Each handle of a cable cutter for live work carries a hard insulating layer on the steel, with a soft grip moulded over it later. This is the hard layer. Take x from the grip's front end, y from its parting plane toward the back of the hand, z from mid-thickness.

- The steel is 7 mm thick. It runs from y = -6 to 4.8 near the front and tapers to -1.5 to 4.9 at its end, x = 121. It has a 4 mm hole at (14, -0.8) and 2.5 mm holes at (58, 0.1) and (104, 1.7).
- The layer must not slide off or turn under a 350 N squeeze.
- The finished grip is 128 mm long and 19 to 20.6 mm wide along the hand. There its inner face runs from y = -9 at the front to -4.4, and its back lies at y = 6.3 to 8.6, with seven shallow grooves across it from x = 52 to 94. At x = 14 it has a guard 33 mm wide, from y = -8.8 to 17.6, which must not fold when the hand pushes on it.
- The layer has to stay inside that shape and be supported while the soft grip is moulded.
- Rated 1000 V with the grip. 40,000 a year.

The layer must be stiff, insulating and tight on the steel, so it is injection moulded straight onto the handle. PP insulates well and suits a soft overmoulding.

The wall is 1.4 mm at the steel's edges and about 2.5 mm on its flat faces, and it closes over the far end. Plastic fills the 4 mm hole and keys the sleeve to the handle. Stepped pins in the mould enter the two 2.5 mm holes to hold the steel central; they leave 4 mm openings that the soft grip fills.

At x = 14 a plate 2.4 mm thick, 28.6 mm wide and 22.6 mm high stands inside the guard and stiffens it, with room for soft material all round. Along the back, a spine 12 mm wide rises to the finished surface from x = 27 to 122. The sleeve rests on it in the second mould. Faces have 1° of draft.

The model, in FreeCAD:

```python
"""Sleeve."""

import FreeCAD as App
import Part
from FreeCAD import Vector
from math import radians, sin, tan

STRIP_T = 7
SHANK_END = (-1, -7.4, 0)
TANG = [(3, -6, 6), (47, -5.8, 60), (74, -2.5, 80), (121, -1.5, 2.5), (121, 4.9, 2.5), (72, 5.9, 80), (42, 3.2, 60), (20, 4.5, 40), (0, 4.8, 0)]
KEY_AT, KEY_D = (14, -0.8), 4  # the sleeve is moulded through this hole
SUPPORTS, SUPPORT_PIN = [(58, 0.1), (104, 1.7)], 4  # stepped pins of the sleeve's mould hold the tang here
SLEEVE_X, SLEEVE_WALL, SLEEVE_T, SLEEVE_R, SLEEVE_DRAFT = 4, 1.4, 12, 3, 1
CORE_AT, CORE_T, CORE_H, CORE_W, CORE_R = (14.2, 4), 2.4, 22.6, 28.6, 10  # the plate that stiffens the guard
SPINE_X = (27, 122)  # here the sleeve rises to form the ribbed back, on which it rests in the grip's mould
GRIP_DRAFT = 3
HAND = [(19.5, 9.5, -9, 7.5, 3.5, 6), (30, 9.5, -8.8, 7, 3.5, 6), (41, 9.7, -8.8, 6.3, 3.5, 6), (53, 10, -8.1, 7.2, 3.5, 6.5), (65, 10.3, -6.6, 8.3, 3.5, 7),
        (77, 10.3, -5.4, 8.6, 3.5, 7), (89, 10, -4.8, 8.2, 3.5, 7), (101, 9.8, -4.6, 7.8, 3.5, 6.5), (111, 9.7, -4.4, 7.8, 3.3, 6), (118.5, 9.4, -4.1, 7.6, 3, 5.5),
        (123.5, 8.3, -3.5, 6.6, 2.7, 4.5), (126.5, 6.2, -2.6, 4.9, 2, 3.5), (128, 3.2, -1.2, 1.9, 0.9, 1.2)]  # x and section
GROOVE_R, GROOVE_DEPTH, GROOVE_BOW = 5, 0.25, 40
RIBS_X = range(52, 95, 7)  # across the back


def mirrored(corners):
    return [(x, -y, *r) for x, y, *r in corners]


def outline(corners, placement=App.Placement()):
    """A closed wire round the corners, each x, y and radius; the first is sharp."""
    points = [placement.multVec(Vector(x, y, 0)) for x, y, _ in corners]
    edges = []
    at = points[0]
    for i in range(1, len(corners)):
        corner, r = points[i], corners[i][2]
        if r == 0:
            edges.append(Part.LineSegment(at, corner).toShape())
            at = corner
            continue
        back = (points[i - 1] - corner).normalize()
        ahead = (points[(i + 1) % len(points)] - corner).normalize()
        half_angle = back.getAngle(ahead) / 2
        start = corner + back * (r / tan(half_angle))
        end = corner + ahead * (r / tan(half_angle))
        middle = corner + (back + ahead).normalize() * (r / sin(half_angle) - r)
        edges.append(Part.LineSegment(at, start).toShape())
        edges.append(Part.Arc(start, middle, end).toShape())
        at = end
    edges.append(Part.LineSegment(at, points[0]).toShape())
    return Part.Wire(edges)


def section(x, half, inner, outer, inner_r, outer_r):
    """Across the grip: widest at the parting, with draft to both sides, and a crowned back."""
    near, far = (half - abs(y) * tan(radians(GRIP_DRAFT)) for y in (inner, outer))
    side = [(outer - far * tan(radians(SLEEVE_DRAFT)), far, outer_r), (0, half, 0), (inner, near, inner_r)]
    across = App.Placement(Vector(x, 0, 0), App.Rotation(Vector(1, 1, 1), 120))  # x to y, y to z
    return outline([(outer, 0, 0), *side, *mirrored(side)[::-1]], across)


def tang():
    """The end of a handle, as it stands in the moulds."""
    wire = outline([SHANK_END, *TANG, (SHANK_END[0], TANG[-1][1], 0)])
    strip = Part.Face(wire).extrude(Vector(0, 0, STRIP_T)).translated(Vector(0, 0, -STRIP_T / 2))
    return strip.cut(Part.makeCylinder(KEY_D / 2, 2 * STRIP_T, Vector(*KEY_AT, -STRIP_T)))


def skin(body, x, z):
    """The y of the body's outer face."""
    line = Part.makeLine(Vector(x, 0, z), Vector(x, 30, z))
    return max(v.Y for v in line.common(body).Vertexes)


def spine():
    """The ribbed back, with the crown of the grip."""
    hand = Part.makeLoft([section(*row) for row in HAND], True, False, False, 8)
    r = SLEEVE_T / 2
    x1, x2 = SPINE_X[0] + r, SPINE_X[1] - r
    slot = Part.Wire([
        Part.LineSegment(Vector(x1, 0, -r), Vector(x2, 0, -r)).toShape(),
        Part.Arc(Vector(x2, 0, -r), Vector(x2 + r, 0, 0), Vector(x2, 0, r)).toShape(),
        Part.LineSegment(Vector(x2, 0, r), Vector(x1, 0, r)).toShape(),
        Part.Arc(Vector(x1, 0, r), Vector(x1 - r, 0, 0), Vector(x1, 0, -r)).toShape(),
    ])
    back = Part.Face(slot).extrude(Vector(0, 12, 0)).common(hand)
    lift = GROOVE_R - GROOVE_DEPTH
    for x in RIBS_X:
        centre = Vector(x, skin(hand, x, 0.1) + lift - GROOVE_BOW, 0)
        back = back.cut(Part.makeTorus(GROOVE_BOW, GROOVE_R, centre, Vector(1, 0, 0)))
    return back


def sleeve_profile(inset):
    """Round the tang, from SLEEVE_X on."""
    around = outline([(0, TANG[0][1], 0), *TANG[1:]]).makeOffset2D(SLEEVE_WALL - inset)
    room = Part.makeBox(200, 100, 2, Vector(SLEEVE_X + inset, -50, -1))
    return Part.Face(around).common(room).Faces[0].OuterWire


def core_profile(inset):
    x, y = CORE_AT
    w, h = CORE_T / 2 - inset, CORE_H / 2 - inset
    return outline([(x - w, y - h, 0), (x + w, y - h, 0), (x + w, y + h, 0), (x - w, y + h, 0)])


def drafted(profile, height):
    """A solid that narrows upwards from the parting."""
    inset = height * tan(radians(SLEEVE_DRAFT))
    top = profile(inset).translated(Vector(0, 0, height))
    return Part.makeLoft([profile(0), top], True, True)


def both_halves(half):
    return half.fuse(half.mirror(Vector(0, 0, 0), Vector(0, 0, 1)))


def sleeve_body():
    """The sleeve without the tang's room."""
    half = drafted(sleeve_profile, SLEEVE_T / 2)
    # round the top, but not at the open end
    rim = [e for e in half.Edges if e.CenterOfMass.z > SLEEVE_T / 2 - 0.01 and e.CenterOfMass.x > SLEEVE_X + 1]
    body = both_halves(half.makeFillet(SLEEVE_R, rim))

    half = drafted(core_profile, CORE_W / 2)
    corner = max(half.Edges, key=lambda e: e.CenterOfMass.y + e.CenterOfMass.z)
    core = both_halves(half.makeFillet(CORE_R, [corner]))

    body = body.fuse(core).fuse(spine())
    for x, y in SUPPORTS:
        body = body.cut(Part.makeCylinder(SUPPORT_PIN / 2, 2 * SLEEVE_T, Vector(x, y, -SLEEVE_T)))
    return body


result = sleeve_body().cut(tang()).removeSplitter()
Part.show(result)
```
